Please design the tube that carries one rotor of a spraying drone. Distances are from its inner end.

The inner 68 mm sit in a nylon socket of 25.25 mm bore, where a level 4 mm cross pin passes at 60 mm. The motor's axis is at 310 mm. A split mount for a 25 mm tube grips it from 280 mm to the outer end at 330 mm, and 5 mm pegs enter 2.5 mm deep at 290 mm, from above and below.

A round speed controller of 22.7 mm diameter lies inside from 235 to 315 mm. The pegs stand in a groove round it, 19 mm in diameter at its floor, from 287 to 293 mm. It gives off about 10 W, and the only cooling is the rotor's wash over the tube. Its cable runs back through the bore.

Full thrust is 59 N upward at the motor. The arm is exposed to spray and fertiliser. Cost counts for more than the last few grams. 6,000 a year.

The controller's heat decides the material. Aluminium spreads 10 W along the tube and into the wash; carbon tube would be about 27 g lighter, but conducts poorly and costs more. So it is 6061-T6, anodised against fertiliser.

A stock size of 25 x 1 mm gives a 23 mm bore, 0.3 mm over the controller, a gap that a thin heat-conducting bedding can fill. Sawing to 330 mm and drilling two holes through it are the only forming steps.

Bending is worst at the cross-pin hole: 59 N x 250 mm = 14.8 N m, over a section modulus of 435 mm³, is 34 MPa. The hole is level, so it takes metal from the middle of the section's height, where bending stress is least.

The 4 mm cross hole and the upright 5.2 mm peg hole are drilled in one jig. Their angle to each other sets the motor upright.

The model, in build123d:

```python
"""Arm tube."""

from functools import cache
from math import radians, tan
from build123d import *

MOTOR_R = 550
HINGE_R = 236  # the socket's inner face; this and MOTOR_R are from the drone's middle
FLANGE_T = 4
CROSS_PIN = (4, 30)
CROSS_PIN_X = 64
TUBE_D, TUBE_WALL, TUBE_END = 25, 1, 20
TUBE_L = MOTOR_R + TUBE_END - HINGE_R - FLANGE_T
MOUNT_PEG_X = -20
MOUNT_PEG_D = 5
UP = (0, 0, 1)
OUT = (1, 0, 0)
LEFT = (0, 1, 0)
ON_BASE = (Align.CENTER, Align.CENTER, Align.MIN)
CUT = Mode.SUBTRACT


def slope(angle):
    return tan(radians(angle))


def rod(at, way, d, length, draft=0, mode=Mode.ADD):
    """A round boss or hole, at one place or at each of a list; it narrows by its draft."""
    with Locations(*(Plane(origin=p, z_dir=way) for p in (at if isinstance(at, list) else [at]))):
        if draft:
            Cone(d / 2, d / 2 - length * slope(draft), length, align=ON_BASE, mode=mode)
        else:
            Cylinder(d / 2, length, align=ON_BASE, mode=mode)


TUBE_PEG = TUBE_L - TUBE_END + MOUNT_PEG_X


@cache
def make_arm_tube():
    with BuildPart() as tube:
        rod((0, 0, 0), OUT, TUBE_D, TUBE_L)
        rod((0, 0, 0), OUT, TUBE_D - 2 * TUBE_WALL, TUBE_L, mode=CUT)
        rod((TUBE_PEG, 0, -TUBE_D), UP, MOUNT_PEG_D + 0.2, 2 * TUBE_D, mode=CUT)
        rod((CROSS_PIN_X - FLANGE_T, -TUBE_D, 0), LEFT, CROSS_PIN[0], 2 * TUBE_D, mode=CUT)
    return tube.part


result = make_arm_tube()
```
